Behind a watch dial, a small wheel and pinion, joined together, gear the minute hand down to the hour hand. They need a fixed axle on the main plate. Measure from the plate's surface there, toward the dial.

- Plate: brass, 1.9 mm thick at this point, reamed to suit; 0.95 mm is free behind it, up to a turning wheel.
- Pinion: steel, 0.6 mm bore, occupying 0.04 to 1.02 mm. It must turn freely and not rub on the plate.
- Dial: its back is at 1.1 mm, and keeps the pinion on. The axle must not touch it.
- Side load: up to 3 N, 0.8 mm from the plate, if the hour hand is blocked while the watch runs.
- Speed: one turn in three hours, hardly ever oiled.
- 300 a year.

This is a stepped steel pin, pressed into the plate from the back. The journal is 0.56 mm, which gives the pinion 0.04 mm of play. Blocked hands load it with 3 N × 0.8 mm = 2.4 N mm, about 140 MPa at its root, which tool steel carries easily.

The pressed part is thicker, 0.81 mm in a 0.8 mm hole, and is held over the plate's full 1.9 mm. The step between the two stands 0.02 mm proud of the plate, so the pinion runs against a steel shoulder and not on the brass. The journal ends at 1.05 mm, past the pinion but 0.05 short of the dial.

It is turned in one chucking, so both diameters are true to each other, and then polished.

The model, in CadQuery:

```python
"""Minute post.

z = 0 is the back of the plate, and the dial lies toward -z. The surface that the brief measures from
is at z = -1.9 (DIAL_SIDE), the floor of a recess in the 3 mm plate.
"""

import cadquery as cq

PLAY = 0.04
FINE_TIGHT = 0.01
SHAKE = 0.02  # the shoulder stands this far proud of the plate
PLATE_T = 3
DIAL_SIDE = -1.9
MINUTE_BORE = 0.6
POST_D = 0.8

foot = 0.05 - PLATE_T
shoulder = DIAL_SIDE - SHAKE
top = 0.1

result = (
    cq.Workplane("XY", origin=(0, 0, foot))
    .circle((MINUTE_BORE - PLAY) / 2)
    .extrude(shoulder - foot)
    .faces(">Z")
    .workplane()
    .circle((POST_D + FINE_TIGHT) / 2)
    .extrude(top - shoulder)
)
```
